- Front half of a toy robot's torso. It holds the shoulders, speaker, lamp, button and sound board.
- Datum: waist centre on the torso's split plane; x sideways, y up, z negative toward the front.
- Waist: a 10 mm post enters from below.
- Shoulders: 8 mm journals along x at y = 42, leaving at x = ±24.4. Each has a 12 mm flange inside, with a lug of 7.5 mm radius and 3.2 mm width. The lug points to the front at rest and moves down as the arm swings back; this half must stop it at 30°. Behind the flange, a disc with ears must slide but not turn.
- Board: 28 mm wide, y 22.5–44, rear side up; its front face lies at z = −9.6, with 2.4 mm holes at (±9.3, 31).
- Speaker: 20 × 4 mm, at y = 13.8. Button: 7.4 mm, at y = 32.6. Lens: 4.4 mm, at y = 41.
- Back half: 4.85 mm sockets at (±12.6, 4.8) and (±4.9, 47).
- Load: 0.45 N m at a shoulder, or 79 N on its lug, whose corner meets the stop 5.7 mm in front of the axis.
- 100,000 a year, indoors.

Everything goes in from behind, so the chest is an open shell that serves as the tray for assembly. Injection moulded ABS with 1.6 mm walls gives shell, bosses and guides in one shot.

The belly is 14 mm deep. The breastplate steps out to 18 mm, which gives the button and its switch their height in front of the board.

Two bosses set the board at z = −9.6. A ring 0.2 mm wider than the speaker centres it for bonding, over five sound slots. The button's hole has 0.3 mm of play, and the lens's has 0.2 mm for adhesive.

At each shoulder, ribs key the disc by its ears. The lug's 79 N goes into a separate solid rib, which takes the lug's full width and ties the disc's guide to the side wall.

Four bosses stand 1 mm past the split and enter the back's sockets, so the journals' half-holes line up before any screw is driven.

The model, in CadQuery:

```python
"""Chest."""

import math
import cadquery as cq

DRAFT, FIT_DRAFT = 1.0, 0.6
WALL = 1.6
RIB = 1.2
PLAY = 0.15
GLUE_GAP = 0.2
LEAD_IN = 0.3
PILOT = 1.7
BOSS = 4.6
SPIGOT = 1.0
SHOULDER_UP = 42
JOURNAL = 8
RATCHET_D = 12
LUG_R = 7.5
LUG_HALF = 1.6
EAR_HALF = 1.0
TOOTH_FACE = -4.3
EAR_BACK = -7.3
DISC_TRAVEL = 1.0
SHOULDER_BACK = 30
BACK_STOP_TOP = -3.6
WAIST_D = 10
TORSO_HALF = 24.4
TORSO_LONG = 52
BELLY_DEEP = 14
CHEST_DEEP = 18
TORSO_BEVEL = 2.2
TORSO = [(16, 0.1), (18, 6), (22, 18), (TORSO_HALF, 26), (TORSO_HALF, TORSO_LONG - 2), (TORSO_HALF - 2, TORSO_LONG)]
BREASTPLATE = [(9, 24), (20.8, 30), (20.8, 49)]
TORSO_SCREWS = [(12.6, 4.8), (-12.6, 4.8), (4.9, 47), (-4.9, 47)]
BOARD_Z = -9.6
BOARD_SCREWS = [(9.3, 31), (-9.3, 31)]
BUTTON_Y = 32.6
BUTTON_D = 7.4
LAMP_Y = 41
LENS_D = 4.4
SPEAKER_Y = 13.8
SPEAKER_D = 20


def symmetric(half, z, inset):
    """An outline from its half at x >= 0, moved inward by inset."""
    outline = cq.Workplane("XY", origin=(0, 0, z)).polyline(half + [(-x, y) for x, y in half[::-1]]).close()
    return outline.offset2D(-inset, "intersection") if inset else outline


def chest_body(inset):
    cup = (
        symmetric(TORSO, 0, inset)
        .extrude(inset - BELLY_DEEP, taper=DRAFT)
        .faces("<Z")
        .edges()
        .chamfer(TORSO_BEVEL - 0.6 * inset)
    )
    plate = symmetric(BREASTPLATE, inset - BELLY_DEEP, 0.7 * inset).extrude(BELLY_DEEP - CHEST_DEEP, taper=25)
    return cup.union(plate)


def cone(at, d, top, bottom, draft):
    """A round peg with diameter d at the top, narrowing downward by the draft."""
    high = top - bottom
    end = d / 2 - high * math.tan(math.radians(draft))
    return cq.Workplane(obj=cq.Solid.makeCone(d / 2, end, high, cq.Vector(*at, top), cq.Vector(0, 0, -1)))


def bore(body, at, top, bottom):
    """A hole that takes a screw, with its lead-in."""
    body = body.cut(cone(at, PILOT, top, bottom, FIT_DRAFT))
    return body.cut(cone(at, PILOT + 2 * LEAD_IN, top, top - LEAD_IN - 0.1, 45))


def rib(x0, x1, y0, y1, top, bottom):
    """A rectangular rib with its size at the top, widening downward."""
    high = top - bottom
    grow = 2 * high * math.tan(math.radians(FIT_DRAFT))
    return (
        cq.Workplane("XY", origin=((x0 + x1) / 2, (y0 + y1) / 2, bottom))
        .rect(abs(x1 - x0) + grow, abs(y1 - y0) + grow)
        .extrude(high, taper=FIT_DRAFT)
    )


def ratchet_guides(side):
    """Two ribs that key the disc by its ears and end its travel."""
    outer, stop = TORSO_HALF + TOOTH_FACE - 0.2, TORSO_HALF + EAR_BACK - DISC_TRAVEL
    back = stop - RIB - 0.1
    ribs = []
    for hand in (-1, 1):
        y0 = SHOULDER_UP + hand * (RATCHET_D / 2 + PLAY)
        y1 = y0 + hand * RIB
        ribs.append(rib(side * back, side * outer, y0, y1, -EAR_HALF - PLAY, -CHEST_DEEP))
        ribs.append(rib(side * back, side * stop, y0, y1, 0, -2))
    return ribs


floor, inside = WALL - CHEST_DEEP, chest_body(WALL / 2)
lug_reach = LUG_R * math.sin(math.radians(SHOULDER_BACK)) + LUG_HALF * math.cos(math.radians(SHOULDER_BACK)) + 0.03

chest = chest_body(0).cut(chest_body(WALL))

# shoulder and waist ports
for side in (-1, 1):
    port = (
        cq.Workplane("YZ", origin=(side * (TORSO_HALF - WALL - 0.3), SHOULDER_UP, 0))
        .circle(JOURNAL / 2 + PLAY)
        .extrude(side * (WALL + 1.3))
    )
    chest = chest.cut(port)
chest = chest.cut(cq.Workplane("XZ", origin=(0, 2.2, 0)).circle(WAIST_D / 2 + PLAY).extrude(3.2))

for side in (-1, 1):
    for guide in ratchet_guides(side):
        chest = chest.union(guide.intersect(inside))
    # ends the backward swing: it takes the lug's whole width, and ties the disc's guide to the wall
    stop = rib(
        side * (TORSO_HALF + TOOTH_FACE - 0.3),
        side * TORSO_HALF,
        SHOULDER_UP - 7.2,
        SHOULDER_UP - lug_reach,
        BACK_STOP_TOP,
        -CHEST_DEEP,
    )
    chest = chest.union(stop.intersect(inside))

# screw bosses
for at in TORSO_SCREWS:
    chest = chest.union(cone(at, BOSS, SPIGOT, WALL / 2 - BELLY_DEEP, -FIT_DRAFT))
    chest = bore(chest, at, SPIGOT, WALL - BELLY_DEEP)
for at in TORSO_SCREWS[2:]:
    chest = chest.union(cone(at, BOSS + 0.4, WALL / 2 - BELLY_DEEP, -CHEST_DEEP, -DRAFT).intersect(inside))
for at in BOARD_SCREWS:
    chest = chest.union(cone(at, BOSS, BOARD_Z, -CHEST_DEEP, -DRAFT).intersect(inside))
    chest = bore(chest, at, BOARD_Z, floor + 0.3)

# speaker ring and grille
ring = (
    cq.Workplane("XY", origin=(0, SPEAKER_Y, WALL / 2 - BELLY_DEEP))
    .circle((SPEAKER_D + 2.7) / 2)
    .circle((SPEAKER_D + GLUE_GAP) / 2)
    .extrude(WALL / 2 + 1.8)
)
chest = chest.union(ring.intersect(inside))
for k in range(-2, 3):
    slot = (
        cq.Workplane("XY", origin=(0, SPEAKER_Y + 2.8 * k, -BELLY_DEEP - 1))
        .slot2D(15 - 1.5 * k * k, 1.3)
        .extrude(WALL + 1.5)
    )
    chest = chest.cut(slot)

# button and lamp
for y, d in ((BUTTON_Y, BUTTON_D + 0.3), (LAMP_Y, LENS_D + GLUE_GAP)):
    chest = chest.cut(cq.Workplane("XY", origin=(0, y, -CHEST_DEEP)).circle(d / 2).extrude(WALL + 0.5))

# vents on the breastplate
vents = (
    cq.Workplane("XY", origin=(0, 40.6, -CHEST_DEEP))
    .rarray(23.5, 3.2, 2, 3)
    .rect(9.5, 1.8)
    .extrude(0.5, taper=25)
)
chest = chest.cut(vents)

result = chest
```
